A gloved hand twists a motorcycle's throttle by this piece, with up to 10 N m, in rain and mud; it wants at least 95 mm of clear length, no thicker than 34 mm, and a guard between hand and housing. It fits for good on a plastic sleeve that starts at Z = 24.5 mm with 27.2 mm diameter and ends at Z = 148 mm with 25.4 mm, carrying four ribs 0.3 mm high. The end of the sleeve has an 8 mm hole to be covered, and the fixed housing's face, 50 mm across, lies at Z = 22 mm and must never be rubbed. Length ends at Z = 160 mm at most, and 40,000 a year are made.

EPDM stands weather and sun, and compression moulding on a tapered mandrel suits a long sleeve with a closed end. The bore is moulded 0.6 mm smaller than the sleeve. It stretches by about 2% and presses on the ribs, and glue does the rest: 10 N m over the whole bore is only 0.08 MPa of shear.

The hand's part is 30 mm across and 106 mm long. Its knurl of diamonds, 1.3 × 3.7 mm and 0.4 mm high, gives wet gloves a hold and is shallow enough to strip from the steel. Under it 1.4 to 2.2 mm of rubber remains.

A 63 mm flange keeps the hand off the housing and starts 2.5 mm away from it. At the other end a 33 mm bead stops the hand from sliding off, and 3 mm of rubber closes the end at Z = 151.

CAD program (FreeCAD, mm):

```python
"""Grip."""

from math import cos, radians, sin, tan

import FreeCAD as App
import Part
from FreeCAD import Vector

SLEEVE_D = (27.2, 25.4)
TUBE_Z = 148
GRIP_Z, GRIP_END, GRIP_R = 24.5, 151, 15
GUARD = [(23, GRIP_Z), (31.5, 27), (31.5, 31.8), (19.3, 33.3)]  # the wide flange, as radius and Z
BEAD_R, BEAD_Z = 16.5, 146
KNURL_Z, KNURL_END, KNURL_H, KNURL_AROUND, KNURL_ROWS = 37.3, 143.5, 0.4, 72, 57
STRETCH = 0.6  # its bore is moulded so much smaller than the tube


def knurl():
    """A roll of staggered diamond pyramids, flat in its first and last row."""
    step, pitch = radians(180 / KNURL_AROUND), (KNURL_END - KNURL_Z) / KNURL_ROWS

    def point(i, row, r=GRIP_R - KNURL_H):
        return Vector(r * cos(i * step), r * sin(i * step), KNURL_Z + row * pitch)

    facets = [[point(i, row) for i in range(row % 2, 2 * KNURL_AROUND, 2)] for row in (0, KNURL_ROWS)]
    for row in range(KNURL_ROWS + 1):
        for i in range(1 - row % 2, 2 * KNURL_AROUND, 2):
            left, right, top = point(i - 1, row), point(i + 1, row), point(i, row, GRIP_R)
            for end in (point(i, k) for k in (row - 1, row + 1) if 0 <= k <= KNURL_ROWS):
                facets += [[left, end, top], [end, right, top]] if 0 < row < KNURL_ROWS else [[left, end, right]]
    faces = [Part.Face(Part.makePolygon(corners + corners[:1])) for corners in facets]
    return Part.makeSolid(Part.Shell(faces))


def grip_bore():
    # Its far end is closed
    r_near, r_far = ((d - STRETCH) / 2 for d in SLEEVE_D)
    return Part.makeCone(r_near, r_far, TUBE_Z - GRIP_Z, Vector(0, 0, GRIP_Z))


def turned(profile, radius=2.5):
    """Revolve a closed profile of radius and Z, its corners outside the grip rounded."""
    points = [Vector(x, 0, z) for x, z in profile]
    edges, last = [], points[0]
    for before, corner, after in zip(points, points[1:], points[2:]):
        start = end = corner
        if corner.x > GRIP_R + 1:
            u, v = (before - corner).normalize(), (after - corner).normalize()
            half = u.getAngle(v) / 2
            start = corner + u * (radius / tan(half))
            end = corner + v * (radius / tan(half))
            middle = corner + (u + v).normalize() * (radius / sin(half) - radius)
        edges.append(Part.LineSegment(last, start).toShape())
        if corner.x > GRIP_R + 1:
            edges.append(Part.Arc(start, middle, end).toShape())
        last = end
    edges.append(Part.LineSegment(last, points[-1]).toShape())
    return Part.Face(Part.Wire(edges)).revolve(Vector(0, 0, 0), Vector(0, 0, 1), 360)


guard = turned([(0, GRIP_Z), *GUARD, (GRIP_R, KNURL_Z), (0, KNURL_Z), (0, GRIP_Z)])
bead = turned(
    [(0, KNURL_END), (GRIP_R, KNURL_END), (BEAD_R, BEAD_Z), (BEAD_R, GRIP_END), (0, GRIP_END), (0, KNURL_END)]
)

grip = guard.multiFuse([bead, knurl()]).cut(grip_bore())

result = grip
Part.show(result)
```
